Two packs stack on a robot's deck; design the box that protects the cells from knocks and rain, 100 a year. From the pack's front face, centre plane and underside, a 2.5 mm lid closes it from below with M3 screws at x 5, 200 and 335, y ±105; the cell block fills x 40–184, y ±106, z 6–62, with a 1.5 mm shim on either side of it and M4 inserts in both sides at x 55 and 93 (z 14, 27) and x 150 and 164 (z 12). The front carries M8 locating pins at y ±96, z 18, and a plug of 24 mm diameter at y 0, z 19 with M3 screws 19 mm either side; the rear, at x 340, carries a strap with M5 screws at y ±66, z 42, and the left side a handle with M4 screws at x 6, z 20 and 56. Four studs with M4 screws at x 122 and 312, y ±88, hold the 4.5 kg pack above, whose underside lies at z 84, and an aerial stands beside the right side at y 110.5.

The box needs thin walls but deep threads in a few places, so I mill it from 6061 plate and paint it. Much metal becomes chips, but 100 a year don't justify a casting tool.

It opens downward, so the top has no seam for rain to enter. The studs' four threads do run right through the roof, so their screws are bedded in non-setting sealant, as are the lid, the plug's flange and the other screws through the walls. The outside is 340 × 220 mm, which clears the aerial by 0.5 mm. Side walls are 2.5 mm and most of the roof is 2 mm.

Thicker metal stays mainly where something is screwed in. The front corners are solid blocks, 23 mm deep, for the pins' 17 mm M8 threads and the handle's screws. The roof thickens to 7 mm at the studs, which carry the upper pack. The rear wall is 8 mm at the strap.

The cells' screws pass through plain holes in the sides, so the block hangs from the walls and not from the lid. The shims fill the 1.5 mm that is left on each side to slide the block in, so the screws don't bend the walls inward. The top's edges have 5 mm chamfers. A low raised field and a small boss on top stay below the next pack.

CAD program (CadQuery, mm):

```python
"""Battery case."""

import math
import cadquery as cq

LID = 2.5
PITCH = {2.5: 0.45, 3: 0.5, 4: 0.7, 5: 0.8, 6: 1, 8: 1.25, 10: 1.5, 12: 1.75}
CLEARANCE = {2.5: 2.9, 3: 3.4, 4: 4.5, 5: 5.5, 6: 6.6, 8: 9, 10: 11}
BATTERY = (340, 220, 79)
BATTERY_WALL = 2.5
BATTERY_BOSS = 4
STUDS_X = (122, 312)
STUDS_Y = 88
STRAP_SCREWS = (66, 42)
PACK_SCREWS, KEEPER_SCREWS = ((55, 14), (55, 27), (93, 14), (93, 27)), ((150, 12), (164, 12))  # along, up
BATTERY_PIN_Y, BATTERY_PIN_Z, BATTERY_PLUG_Z, HANDLE_SCREWS = 96, 18, 19, ((6, 20), (6, 56))


def mirrored(points):
    """An outline from its half at +y."""
    return [*points, *[(p[0], -p[1], *p[2:]) for p in reversed(points) if p[1]]]


def outline(points, z0, z1):
    """A block from z0 to z1 through corners (x, y, corner radius)."""
    block = cq.Workplane("XY", origin=(0, 0, z0)).polyline([p[:2] for p in points]).close().extrude(z1 - z0)
    for radius in sorted({p[2] for p in points}):
        corners = [p[:2] for p in points if p[2] == radius]
        block = (
            block.edges("|Z")
            .filter(lambda e: any(math.dist((e.Center().x, e.Center().y), c) < 0.01 for c in corners))
            .fillet(radius)
        )
    return block


def hole(plane, points, d, start, depth):
    """Drills from start along the plane's normal, or against it if depth is negative."""
    return cq.Workplane(plane).workplane(offset=start).pushPoints(points).circle(d / 2).extrude(depth)


def tap(plane, points, m, start, depth):
    """Blind tapped holes, with the tap drill two pitches deeper than the thread."""
    drilled = depth + math.copysign(2 * PITCH[m], depth)
    return hole(plane, points, m, start, depth).union(hole(plane, points, m - PITCH[m], start, drilled))


STUD_POINTS = mirrored([(x, STUDS_Y) for x in STUDS_X])

(length, width, height), wall = BATTERY, BATTERY_WALL
side, middle = width / 2 - wall, length / 2 + 30
battery_lid_points = [(x, y) for x in (5, middle, length - 5) for y in (width / 2 - 5, 5 - width / 2)]

case = (
    cq.Workplane("XY", origin=(length / 2, 0, LID))
    .rect(length, width)
    .extrude(height - LID)
    .faces(">Z")
    .edges()
    .chamfer(5)
)
top_pad = cq.Workplane("XY", origin=(length / 2, 0, height)).rect(length - 24, 64).extrude(1.5).edges("|Z").fillet(2)
boss_pad = cq.Workplane("XY", origin=(middle + 10, 0, height)).rect(22, 16).extrude(BATTERY_BOSS).edges("|Z").fillet(3)
case = case.union(top_pad).union(boss_pad)

room = mirrored([(length - wall, 50, 8.5), (length - 8, 59, 3), (length - 8, side - 10, 8.5), (length - 18, side, 8.5), (middle + 14, side, 8.5),
                 (middle + 5, side - 7, 3), (middle - 5, side - 7, 3), (middle - 14, side, 8.5), (23, side, 8.5),
                 (23, side - 20, 3), (wall, side - 20, 8.5)])
case = case.cut(outline(room, LID, height - 7))

(front, rear), boss, eave = STUDS_X, STUDS_Y - 8, side - 7
roof = [(length - 14, boss, 8.5), (rear - 8, boss, 3), (rear - 8, eave, 8.5), (front + 8, eave, 8.5), (front + 8, boss, 3), (front - 8, boss, 3),
        (front - 8, eave, 8.5), (23, eave, 8.5)]
case = case.cut(outline(mirrored(roof), height - 7, height - 2))

case = (
    case.cut(hole("XY", STUD_POINTS, 4, height, -7))
    .cut(hole("YZ", mirrored([STRAP_SCREWS]), 5, length, -8).translate((0, 0, 0)) if False else
         hole("YZ", [(y * STRAP_SCREWS[0], STRAP_SCREWS[1]) for y in (1, -1)], 5, length, -8))
    .cut(tap("XY", battery_lid_points, 3, LID, 8))
    .cut(tap("YZ", [(BATTERY_PIN_Y, BATTERY_PIN_Z), (-BATTERY_PIN_Y, BATTERY_PIN_Z)], 8, 0, 17))
    .cut(tap("XZ", HANDLE_SCREWS, 4, width / 2, -7))
    .cut(hole("XZ", PACK_SCREWS + KEEPER_SCREWS, CLEARANCE[4], width / 2, -width))
    .cut(hole("YZ", [(0, BATTERY_PLUG_Z)], 24.5, 0, wall))
    .cut(hole("YZ", [(19, BATTERY_PLUG_Z), (-19, BATTERY_PLUG_Z)], CLEARANCE[3], 0, wall))
)

result = case
```
